- Carries a door's air cylinder at a distance below a vacuum lock, and keeps the stem's O-ring in its seat.
- Lock's underside (datum): two M6 threads, 38 mm each side of the stem's axis. Round the stem, an open seat 11.3 mm across and 2.6 mm deep holds the O-ring.
- Stem: 8 mm diameter, moves 40 mm. Its joint with the cylinder's rod has a collar 16 mm across and 6 mm high.
- Cylinder: a flange 8 mm thick with 6.6 mm holes, also 38 mm each side. Drawn in, the rod ends 8 mm above the flange's face, and the collar sits on it.
- Spanners must reach rod and collar from front or back.
- Room: 112 x 70 mm round the axis, through the deck.
- Force: 1080 N pushing, 970 N pulling.
- Four to a machine, so 240 a year.

The part is a bridge on two legs, milled from 24 mm 6061 plate.

**Height, 64 mm.** It adds up from 8 mm of rod, the 6 mm collar, 40 mm of travel, 4 mm of clearance and the 6 mm bridge. Any shorter by more than 4 mm, and the collar would strike the bridge before the door is shut.

**Bridge.** Its 9.2 mm hole covers the outer part of the 11.3 mm seat, so the O-ring cannot be dragged out when the door opens. It leaves 0.6 mm a side round the 8 mm stem. That is more than the two can stand apart: the 6.4 mm leg holes let the spacer shift 0.2 mm on its M6 screws, and the cylinder, which carries the stem, can shift 0.3 mm in its own 6.6 mm holes, 0.5 mm together. With an 8.5 mm hole and 7 mm leg holes, 0.25 mm a side would face 0.5 mm of shift by the spacer alone, and the bridge could rub on the stem and score the surface on which the O-ring seals. Shifted its full 0.2 mm, the bridge still covers at least 0.85 mm of the seat all round.

**Legs.** They stand 52 mm apart and are open at front and back, which lets two spanners turn the joint. Each is 19 x 24 mm, with a 6.4 mm hole along its whole length. One long M6 screw on each side therefore clamps cylinder, spacer and lock together. The cylinder's push pulls on the screws with 540 N each; its pull presses the legs with 970 / (2 x 424 mm²) = 1.1 MPa.

The model, in build123d:

```python
"""Door spacer. It holds the cylinder more than a stroke away from the lock and keeps the stem's O-ring in; spanners reach rod and stem between its legs."""

from build123d import *

DOOR_PISTON = 50
DOOR_STEM_D = 8
DOOR_SPACER_H = 64
DOOR_SPACER_T = 24
CYLINDER_HOLES = {piston: [(-x, 0), (x, 0)] for piston, x in ((20, 29), (50, 38))}
CUT = Mode.SUBTRACT
AXES = {"X": Vector(1, 0, 0), "Y": Vector(0, 1, 0), "Z": Vector(0, 0, 1)}


def across(axis, level):
    return {"X": Plane.YZ.offset(level), "Y": Plane.XZ.offset(-level), "Z": Plane.XY.offset(level)}[axis]


def outline(corners):
    """A sketch through corners (u, v) or (u, v, radius)."""
    with BuildSketch() as sketch:
        Polygon(*[c[:2] for c in corners], align=None)
        for radius in sorted({c[2] for c in corners if len(c) > 2 and c[2]}):
            spots = [Vector(c[:2]) for c in corners if c[2:] == (radius,)]
            fillet([v for v in sketch.vertices() if any((Vector(v) - s).length < 1e-4 for s in spots)], radius)
    return sketch.sketch


def prism(axis, shape, start, end, mode=Mode.ADD):
    sketch = outline(shape) if isinstance(shape, list) else shape
    extrude(across(axis, start) * sketch, amount=end - start, dir=AXES[axis], mode=mode)


def boss(axis, d, start, end, at=((0, 0),), mode=Mode.ADD):
    with Locations(*[across(axis, (start + end) / 2).location * Pos(u, v) for u, v in at]):
        Cylinder(d / 2, abs(end - start), mode=mode)


def bore(axis, d, start, end, at=((0, 0),)):
    boss(axis, d, start, end, at, CUT)


ear = CYLINDER_HOLES[DOOR_PISTON][1][0] + 7
side = [(ear, 0, 1), (ear, -DOOR_SPACER_H, 1), (26, -DOOR_SPACER_H, 1), (26, -6, 9)]
with BuildPart() as part:
    prism("Y", side[::-1] + [(-x, z, r) for x, z, r in side], -DOOR_SPACER_T / 2, DOOR_SPACER_T / 2)
    bore("Z", DOOR_STEM_D + 1.2, -6, 0)  # clear of the stem, though spacer and cylinder may sit 0.5 apart
    bore("Z", 6.4, -DOOR_SPACER_H, 0, CYLINDER_HOLES[DOOR_PISTON])  # close round the M6 screws, which centre the bridge

result = part.part
```
